- Main link of a toy robot's left leg: it hangs from the body, carries the weight to the foot, is swung by an eccentric and works an arm.
- Datum: axis of the top pivot pin at the robot's middle plane. Points are (back, up); "out" is toward the left.
- Top pin: 3.44 across at (0, 0), with 1.75 between shoulder and head, from 14.5 out.
- Eccentric: 9.6 across, 14.4 to 16.3 out, circling (-4.5, -15.5) at a radius of 1.5.
- Ankle pin: 1.94 across at (0, -85), in a foot slot 1.8 wide centred 21.15 out. The slot's end has a radius of 3.4.
- Arm link's stud: 1.8 across at (-9, 1.8).
- A second link runs beside it, from 16.5 out at the top.
- Load: 60 N fore and aft at the ankle pin.
- Greased, indoors; 200,000 a year.

With 60 N at the ankle the link bends like a beam held at the pivot and the eccentric. It tapers with the moment, from 9.6 wide under the slot to 4.6 at the ankle. At 37 below the pivot it is 7.4 wide: 60 × 48 / (1.5 × 7.4² / 6) = 210 MPa. S355 strip of 1.5 holds that and fits the pin's 1.75 and the foot's slot.

The eccentric's slot is 9.8 wide, with 3.4 between its end centres for a travel of 3, and has rails of 3 on each side. It points at the pivot, so the eccentric slides along it and swings the link.

Top and foot lie 5.8 apart sideways. Two easy bends, of inside radius 3, make up that step over 27 mm of height.

It is stamped in a progressive die. Inside corners get a radius of 1.5 for the punch. The holes of 3.5 and 2.0 are shaved, to keep play on the pins to 0.06.

CAD program (build123d, mm):

```python
"""Left carrier, the leg's main link. x is back, y up and z out from the robot's middle plane; the top pivot's axis, the brief's datum, is at x = -0.5, y = 99."""

from math import atan2, copysign, cos, degrees, radians, tan
from build123d import *

PIN_D = 2.0
HIP = (-5, 83.5)
ANKLE = (-0.5, 14)
SHIN_X = 22.6
LINK_SLOT_X = (0.5, 2.4)
THROW = 1.5
ECCENTRIC_D = 9.6
CARRIER_TOP = (-0.5, 99)
STRIP_T = 1.5
BEND_R = 3
JOG_Y = (73, 46)
CARRIER_Z = 14.6
SLOT_MIDDLE = sum(LINK_SLOT_X) / 2
CARRIER_JOG = SHIN_X - SLOT_MIDDLE - STRIP_T / 2 - CARRIER_Z
CARRIER_EYE_D = 8
FOOT_EYE_D = 6.5
STUB_EYE_D = 5.4
CARRIER_PATH, CARRIER_W = [(-5, 77), (-3.5, 62), (-2.7, 50), (1.4, 24), ANKLE], (9.6, 7.4, 7, 5.2, 4.6)
CARRIER_NECK_W, CARRIER_RAIL, CARRIER_ARM_W = 6.8, 3, 3.6
PIVOT_D = 3.5
CARRIER_STUB = (-9.5, 100.8)
UPRIGHT_STUD_D = 1.8
CUT, KEEP = Mode.SUBTRACT, Mode.INTERSECT


def outline(corners, z=0.0, inset=0.0):
    """A closed wire at height z through corners (x, y) or (x, y, radius), drawn in by inset."""
    points = [Vector(c[0], c[1], z) for c in corners]
    hand = copysign(1, sum(a.X * b.Y - b.X * a.Y for a, b in zip(points, points[1:] + points[:1])))
    runs = []
    for k, corner in enumerate(corners):
        come, go = (points[k] - points[k - 1]).normalized(), (points[(k + 1) % len(points)] - points[k]).normalized()
        turn, inward = come.get_angle(go), copysign(1, come.cross(go).Z)
        middle = Vector(-come.Y - go.Y, come.X + go.X).normalized()
        at = points[k] + middle * (hand * inset / cos(radians(turn / 2)))
        radius = max(corner[2] - inward * hand * inset, 0.2) if len(corner) > 2 else 0
        reach = radius * tan(radians(turn / 2))
        runs.append((at - come * reach, at + middle * (inward * radius * (1 / cos(radians(turn / 2)) - 1)), at + go * reach) if radius else (at,))
    edges = []
    for run, following in zip(runs, runs[1:] + runs[:1]):
        edges += [Edge.make_three_point_arc(*run)] if len(run) > 1 else []
        edges.append(Edge.make_line(run[-1], following[0]))
    return Wire(edges)


def post(at, d, z0, z1, draft=0.6):
    """A round boss, peg or core pin, d across at z0, that narrows toward z1."""
    plane = Plane((*at, z0), z_dir=(0, 0, copysign(1, z1 - z0)))
    if not draft:
        return Solid.make_cylinder(d / 2, abs(z1 - z0), plane)
    return Solid.make_cone(d / 2, d / 2 - abs(z1 - z0) * tan(radians(draft)), abs(z1 - z0), plane)


def across(corners, x0, x1, inset=0.0):
    """An outline of (z, y) drawn out along x."""
    return Plane((x1, 0, 0), x_dir=(0, 0, 1), z_dir=(-1, 0, 0)) * Solid.extrude(Face(outline(corners, 0, inset)), (0, 0, x1 - x0))


def strip(path, width):
    """The corners of a band along a path of points, of one width or with one for each point."""
    points, wide = [Vector(p) for p in path], width if isinstance(width, tuple) else [width] * len(path)
    ways = [(points[min(k + 1, len(points) - 1)] - points[max(k - 1, 0)]).normalized() for k in range(len(points))]
    sides = [[(p.X - s * w.Y * b / 2, p.Y + s * w.X * b / 2) for p, w, b in zip(points, ways, wide)] for s in (1, -1)]
    return sides[0] + sides[1][::-1]


def jogged(face, z, jog):
    """A flat link that two bends lead outward, on its way from the hip to the middle of the leg."""
    top, foot = JOG_Y
    lead, outside = STRIP_T * tan(atan2(jog, top - foot) / 2), BEND_R + STRIP_T
    near = [(z, 110), (z, top, outside), (z + jog, foot, BEND_R), (z + jog, 5)]
    far = [(z + jog + STRIP_T, 5), (z + jog + STRIP_T, foot + lead, outside), (z + STRIP_T, top + lead, BEND_R), (z + STRIP_T, 110)]
    with BuildPart() as link:
        extrude(face, amount=30, dir=(0, 0, 1))
        add(across(near + far, -30, 30), mode=KEEP)
    return link.part


def band(path, width):
    """The face of a strip, with easy curves between its ends."""
    corners = strip(path, width)
    return Face(outline([corner if k % len(path) in (0, len(path) - 1) else (*corner, 12) for k, corner in enumerate(corners)]))


def rounded(face):
    """The same face with a radius in each inside corner of its outline, as a punch wants."""
    return Face(face.outer_wire().offset_2d(STRIP_T).offset_2d(-STRIP_T), face.inner_wires())


CARRIER_HOLES = ((CARRIER_TOP, PIVOT_D), (ANKLE, PIN_D), (CARRIER_STUB, UPRIGHT_STUD_D + 0.2))
SLOT_W, SLOT_L = ECCENTRIC_D + 0.2, 2 * THROW + 0.4  # between the centres of its ends


def carrier_blank():
    """It carries the robot's weight; the eccentric runs, greased, in its slot."""
    lean = degrees(atan2(HIP[0] - CARRIER_TOP[0], CARRIER_TOP[1] - HIP[1]))
    with BuildSketch() as plan:
        add([band(CARRIER_PATH, CARRIER_W), band([CARRIER_TOP, HIP], CARRIER_NECK_W), band([CARRIER_TOP, CARRIER_STUB], CARRIER_ARM_W)])
        for (at, _), eye in zip(CARRIER_HOLES, (CARRIER_EYE_D, FOOT_EYE_D, STUB_EYE_D)):
            with Locations(at):
                Circle(eye / 2)
        with Locations(Pos(*HIP) * Rot(0, 0, lean)):
            SlotCenterToCenter(SLOT_L, SLOT_W + 2 * CARRIER_RAIL, rotation=90)
            SlotCenterToCenter(SLOT_L, SLOT_W, rotation=90, mode=CUT)
    return rounded(plan.face())


def pierced(part, holes):
    with BuildPart() as link:
        add(part)
        add([post(at, d, 10, 30, 0) for at, d in holes], mode=CUT)
    return link.part


result = pierced(jogged(carrier_blank(), CARRIER_Z, CARRIER_JOG), CARRIER_HOLES)
```
